Needed: the small pulley of a belt drive that halves a motor's speed in a laboratory shaker.

- The motor gives 15 W and turns at up to 3,200 rpm. Its shaft is 5 mm thick and stands 20 mm above the motor's face, the datum. A flat 0.5 mm deep runs from 4 mm up to the end.
- The belt is a round polyurethane cord of 3 mm, stretched 6%. Its middle runs 15 mm above the datum.
- The driven pulley has 48 mm pitch diameter at the cord's middle, and its axis is 48 mm away.
- A mounting plate covers the motor's face up to 3 mm. Screw heads stand on it, up to 6.1 mm above the datum and from 19 mm off the axis.
- The pulley must come off with a hand tool.
- 2,000 a year.

Half speed from a 48 mm pulley means 24 mm pitch diameter here. The belt then wraps the small pulley by 2 x acos(12 / 48) = 151 degrees.

I turn it from 6061 aluminium bar. Bore and groove are cut in one chucking, so the groove runs true at 3,200 rpm and the belt's tension doesn't pulse. The groove is 3.6 mm wide with a round bottom at 10.5 mm radius, which puts the cord's middle at 12 mm. The rim is 25 mm across, so the belt sits 2 mm deep and can still be stretched over it.

The sheave is 6 mm high. A hub 8 mm high and 18 mm across stands under it and brings the groove to the belt's height, with the hub's foot 1 mm above the mounting plate. An M4 set screw through the hub bears on the shaft's flat. The bore is 5.03 mm, a sliding fit.

CAD program (OpenSCAD, mm):

```openscad
// Motor pulley. z = 0 is the hub's foot, 4 mm above the motor's face.

$fn = 96;

HUB_R = 13;
PULLEYS = [48, 24];
MOTOR_HUB_R = 9;
HUB_H = 8;
SHEAVE_H = 6;
CORD = 3;
SHEAVE_LIP = 0.5;
CORD_GROOVE = 3.6;
SLIP_FIT = 0.03;
MOTOR_SHAFT = 5;

pitch = PULLEYS[1];
hub_r = MOTOR_HUB_R;
bore = MOTOR_SHAFT + SLIP_FIT;

module set_screw_hole(z) {
    translate([0, 0, z])
        rotate([0, 90, 0])
            cylinder(r = 2, h = HUB_R + 1);  // M4
}

module slot(length, width) {
    hull()
        for (side = [-1, 1])
            translate([side * (length - width) / 2, 0])
                circle(d = width);
}

module profile() {
    difference() {
        polygon([
            [bore / 2, 0],
            [hub_r, 0],
            [hub_r, HUB_H],
            [pitch / 2 + SHEAVE_LIP, HUB_H],
            [pitch / 2 + SHEAVE_LIP, HUB_H + SHEAVE_H],
            [bore / 2, HUB_H + SHEAVE_H]
        ]);
        translate([(pitch - CORD) / 2 + 4, HUB_H + SHEAVE_H / 2])
            slot(8, CORD_GROOVE);
    }
}

difference() {
    rotate_extrude() profile();
    set_screw_hole(HUB_H / 2);
}
```
